A 6005 ball bearing sits in a pocket in an aluminium plate, flush with its top. When our table rises, the spindle pushes the bearing upward, and your part must pass that push to the plate, so that the whole middle stage of the column comes up with it. Reckon on 1,000 N, steady.

All sizes are from the bearing's axis. The outer ring is 47 mm in diameter and stands still. The inner ring, 36 mm over its shoulder, turns, and so does a 34 mm spindle collar standing on it. The plate has four M4 threads on a 56 mm circle, at 45 degrees to its sides. A motor body comes within 25.7 mm on one side; on the other three you have 29 mm. Grease is present. 200 a year.

The part has to overlap the outer ring and miss everything that turns. A 42 mm hole gives a 2.5 mm land on the 47 mm ring and leaves 4 mm around the spindle's collar.

A 50 mm square fits beside the motor with 0.7 mm to spare and puts material round the four screws in its corners. Their holes are 4.5 mm, and the corners have a 5 mm radius.

Each screw takes 250 N, about 6 mm outside the ring's land. Over some 25 mm of plate, 2 mm thick, that is 250 x 6 / 16.7 = 90 MPa. S235 carries it with a factor of 2.6. The plate is laser cut from 2 mm sheet, tumbled to take off the burr that would lift it from the ring, and zinc plated.

The model, in FreeCAD:

```python
"""Bearing plate. The bearing lifts the middle stage by this."""

import FreeCAD as App
import Part
from FreeCAD import Vector

SIDES = (-1, 1)
CLEAR = {3: 3.4, 4: 4.5, 5: 5.5, 6: 6.6, 12: 13}  # clearance holes, by thread


def corners(x, y):
    return [(i * x, j * y) for i in SIDES for j in SIDES]


def circle_of_four(d, centre=(0, 0)):
    return [(centre[0] + x, centre[1] + y) for x, y in corners(d / 8**0.5, d / 8**0.5)]


LIP_D = 42
RETAINER_PCD = 56
RETAINER_W = 50
THIN_T = 2

plate = Part.makeBox(
    RETAINER_W, RETAINER_W, THIN_T, Vector(-RETAINER_W / 2, -RETAINER_W / 2, 0)
)
upright = [e for e in plate.Edges if abs(e.tangentAt(e.FirstParameter).z) > 0.99]
plate = plate.makeFillet(5, upright)

holes = [Part.makeCylinder(LIP_D / 2, THIN_T + 2, Vector(0, 0, -1))]
for x, y in circle_of_four(RETAINER_PCD):
    holes.append(Part.makeCylinder(CLEAR[4] / 2, THIN_T + 2, Vector(x, y, -1)))
plate = plate.cut(holes)

result = plate
Part.show(result)
```
